On top of a disinfection robot's lamp tower, a 60 g warning beacon, 66 mm across, must stand above a presence radar that looks out on all sides. The radar is 40 mm across and 24 mm high and sits on the same metal plate, on the same axis; the beacon has an M22 stud 14 mm long with a nut 6 mm high, and the plate has three 4.5 mm holes on a 59 mm circle for screws from below. The plate shades this spot from the lamps, so only reflected ultraviolet reaches it. The yearly need is 20.

The radar has to see through this piece, so metal is ruled out. Black acetal rod lets radar waves pass, turns cleanly and holds a thread. Acetal ages in strong ultraviolet, but the black pigment helps and the spot is shaded. How much the wall weakens the radar is to be tested.

It is an upturned cup, 68 mm across and 56 mm high, just wider than the beacon. The 50 mm bore leaves 5 mm around the radar. The wall is 9 mm thick because the three M4 threads run up inside it, 12 mm deep.

The roof is 4 mm thick with a 22.5 mm hole for the stud. Under it the nut ends 46 mm and the stud 42 mm above the plate. That leaves 18 mm over the radar for the leads.

The part in OpenSCAD (millimetres):

```openscad
// Beacon drum. Radome of the presence radar, and the beacon's stand.

$fn = 96;
eps = 0.01;

BREAK = 0.5;
DRUM_D = 68;
DRUM_H = 56;
DRUM_BORE = 50;
DRUM_ROOF = 4;
DRUM_HOLE = 22.5;
DRUM_PCD = 59;
DRUM_THREAD = 12;


module ring_of(diameter, count, start = 0) {
    for (k = [0 : count - 1])
        rotate(start + 360 * k / count)
            translate([diameter / 2, 0, 0])
                children();
}


// Round bar along z, reaching depth both ways: it cuts a hole through a thin wall.
module drill(diameter, depth = 10) {
    cylinder(d = diameter, h = 2 * depth, center = true);
}


module chamfered_cylinder(d, h, c) {
    rotate_extrude()
        polygon([
            [0, 0],
            [d / 2 - c, 0],
            [d / 2, c],
            [d / 2, h - c],
            [d / 2 - c, h],
            [0, h]
        ]);
}


module drum() {
    difference() {
        chamfered_cylinder(DRUM_D, DRUM_H, BREAK);
        translate([0, 0, -eps])
            cylinder(d = DRUM_BORE, h = DRUM_H - DRUM_ROOF + eps);
        translate([0, 0, DRUM_H])
            drill(DRUM_HOLE);
        ring_of(DRUM_PCD, 3, 90)  // M4
            translate([0, 0, -eps]) {
                cylinder(r = 2, h = DRUM_THREAD + eps);
                cylinder(r = 1.65, h = DRUM_THREAD + 1.1 + eps);
            }
    }
}

drum();
```
